A small tracked robot carries up to 3.6 kg of loose kit on the cover of its electronics hull, outdoors in rain, and the workshop lifts that cover off by hand although its foam seal tends to stick. From the hull's centre, the opening reaches x ±85 and y ±132, the flanges round it reach x ±103 and y ±150 with gaps between them at the corners near x ±85, and the cover must come up between two tracks whose edges are at x ±99. Twelve M4 screws stand at (±33, ±141), (±91, ±141) and (±91, ±47), each on a 9 mm stop washer; their nuts sit in bent flanges and may stray 0.5 mm. We need 100 a year.

The load is small: 3.6 kg is about 36 N. A flat sheet of 1.5 mm 5052-H32 over the 170 mm opening sags about 0.0155 x 36 x 170² / 21,600 = 0.75 mm with all of it at the middle, so no ribs or bent edges are needed. It is laser cut and powder coated all over.

The sheet alone doesn't hold the kit. The robot climbs 45 degrees with its load, but on smooth paint, at a friction of about 0.3, kit slides from about 17 degrees, off the ends or against the running tracks. So four strap loops of 1.5 mm stainless sheet, 26 mm wide with a 21 x 4 mm slot for a 20 mm strap, go under the heads of the screws at (±33, ±141), with those screws 2 mm longer. Two straps are drawn tight crosswise over the kit, and their loose ends tucked in, clear of the tracks. To hold it at 45 degrees by friction alone, they must press it down with about 25.5 / 0.3 - 25.5 = 60 N. On the level the sheet then bears 36 + 60 = 96 N and sags about 0.0155 x 96 x 170² / 21,600 = 2.0 mm, which still needs no ribs.

At 197 x 299 mm it passes between the tracks with 0.4 mm a side, once its coat of about 0.08 mm is on. The screw holes are cut 5.2 mm. Bare holes of 5 mm would let an M4 screw float the 0.5 mm that the bent flanges may stray, but the coat would narrow them to 4.84 mm and the float to 0.42. At 5.2 mm they are 5.04 mm when coated, and the float is 0.52. That is more than the gap at the tracks, so the cover is centred between them before its screws are tightened.

Four notches, 3 mm wide and 2.5 deep, lie in the end edges at x ±85, over the gaps between the flanges. A screwdriver goes in there to break the seal. Hands meet this edge at every service, so both outer edges have a 0.3 mm chamfer and the notches' mouths a 0.8 mm radius.

CAD program (FreeCAD, mm):

```python
"""Lid."""

import FreeCAD as App
import Part
from FreeCAD import Vector

HULL_X = 103
FLANGE_W = 18
RELIEF = 1.5
LID_X, LID_Y, LID_T, LID_R, LID_NOTCH = 98.5, 149.5, 1.5, 2, 2.5
LID_EDGE, LID_NOTCH_R = 0.3, 0.8  # both edges and the notches' corners are broken for the hand
LID_HOLE = 5.2  # the coat takes 0.16, and an M4 screw still floats 0.5 for the flanges' bends
LID_SCREW_X, LID_SCREW_Y, END_SCREW_X, SIDE_SCREW_Y = 91, 141, 33, 47  # the screws at END_SCREW_X also hold the strap loops
LID_SCREWS = [(s * x, t * y) for x, y in ((END_SCREW_X, LID_SCREW_Y), (LID_SCREW_X, LID_SCREW_Y), (LID_SCREW_X, SIDE_SCREW_Y)) for s in (-1, 1) for t in (-1, 1)]


def notch(x, side):
    """A round-ended notch at x, open to the lid's end at side * LID_Y."""
    inner = side * (LID_Y - LID_NOTCH + RELIEF)
    outer = side * (LID_Y + LID_NOTCH)
    left, right = Vector(x - RELIEF, inner, 0), Vector(x + RELIEF, inner, 0)
    end = Part.Arc(left, Vector(x, side * (LID_Y - LID_NOTCH), 0), right).toShape()
    sides = Part.makePolygon([right, Vector(x + RELIEF, outer, 0), Vector(x - RELIEF, outer, 0), left])
    return Part.Face(Part.Wire([end] + sides.Edges)).extrude(Vector(0, 0, LID_T))


def upright_edges(shape):
    return [e for e in shape.Edges if abs(e.CenterOfMass.z - LID_T / 2) < 0.01]


lid = Part.makeBox(2 * LID_X, 2 * LID_Y, LID_T, Vector(-LID_X, -LID_Y, 0))
lid = lid.makeFillet(LID_R, upright_edges(lid))

# pry notches
lid = lid.cut([notch(s * (HULL_X - FLANGE_W), t) for s in (-1, 1) for t in (-1, 1)])
corners = [
    e for e in upright_edges(lid)
    if abs(e.CenterOfMass.y) > LID_Y - 0.1 and abs(e.CenterOfMass.x) < LID_X - LID_R - 0.1
]
lid = lid.makeFillet(LID_NOTCH_R, corners)

# the outline's edges, top and bottom
lid = lid.makeChamfer(LID_EDGE, [e for e in lid.Edges if abs(e.CenterOfMass.z - LID_T / 2) > LID_T / 2 - 0.01])

lid = lid.cut([Part.makeCylinder(LID_HOLE / 2, LID_T + 2, Vector(x, y, -1)) for x, y in LID_SCREWS])

result = lid
Part.show(result)
```
